Two of these walls form the long sides of an oil-filled transformer tank and cool it without fans; we need 600 a year. Each must shed 4,250 W, at 260 W per square metre of fin.

Measure from the tank's middle and from the top edge of the tray's side. The wall laps the 4 mm tray by 10 and, above, a 4 mm neck that starts at 979 in the same plane. Cover bolts hang down to 995. The tank ends at ±520. Beyond it, pans 1,000 high close the wall's back, with 4 mm posts at ±730 to ±734 and 4 mm stays at ±607.5 that must land between fins.

Inside each fin, two stays 5.8 across will tie its sheets together at the thirds of its depth. Flat bars join the fin tips, and one wall carries label frames there. There is room for 315 outward. Pressure reaches 48 kPa.

Area comes first: 4,250 / 260 = 16.3 m². A hollow fin 250 deep and 980 high offers 0.50 m² with its tip, so 33 fins give 16.5 m²; 32 would give only 16.0.

The wall is corrugated from 1.5 mm DC01, a soft sheet that takes the tight folds. The fins are 9 wide outside, which leaves a 6 mm oil gap for the 5.8 mm stays. At a pitch of 45 the pans' stays, at 13.5 pitches from the middle, land midway between two fins, and 36 mm stays open for air.

Between stays the sheet spans at most 84 mm and sees 0.048 × 84² / (2 × 1.5²) = 75 MPa. Without them it would span the whole depth, at some 670 MPa.

Flat rims of 10 mm above and below lap the neck and tray. Flat ends of 15.5 mm take the posts, so the wall is 1,480 long and 1,000 high. The fins' tops stay 15 mm under the cover bolts.

CAD program (CadQuery, mm):

```python
"""Long fin wall, its fins toward +y.

x starts at one end of the wall, 740 from the tank's middle; z starts at its lower edge, 10 below the top edge of the tray's side.
FIN_Z0 and FIN_Z1 are the fins' heights above the ground; the tray's side ends at FIN_Z0.
"""

import cadquery as cq

FIN_Z0, FIN_Z1, FIN_PITCH = 280, 1260, 45
FIN_T, FIN_GAP, FIN_END, FIN_RIM = 1.5, 6, 15.5, 10  # sheet, oil gap, flat ends and lapped rims
FIN_W = FIN_GAP + 2 * FIN_T
WALL_H = FIN_Z1 - FIN_Z0 + 2 * FIN_RIM
LONG_FINS = 33
LONG_DEPTH = 250
count = LONG_FINS
depth = LONG_DEPTH

roots = [FIN_END + k * FIN_PITCH for k in range(count)]
wall = cq.Workplane("XY").box(roots[-1] + FIN_W + FIN_END, FIN_T, WALL_H, centered=False)
fins = (
    cq.Workplane("XY", origin=(0, 0, FIN_RIM))
    .pushPoints([(x, 0) for x in roots])
    .box(FIN_W, depth, FIN_Z1 - FIN_Z0, centered=False)
)
gaps = (
    cq.Workplane("XY", origin=(0, 0, FIN_RIM + FIN_T))
    .pushPoints([(x + FIN_T, 0) for x in roots])
    .box(FIN_GAP, depth - FIN_T, FIN_Z1 - FIN_Z0 - 2 * FIN_T, centered=False)
)

result = wall.union(fins).cut(gaps)
```
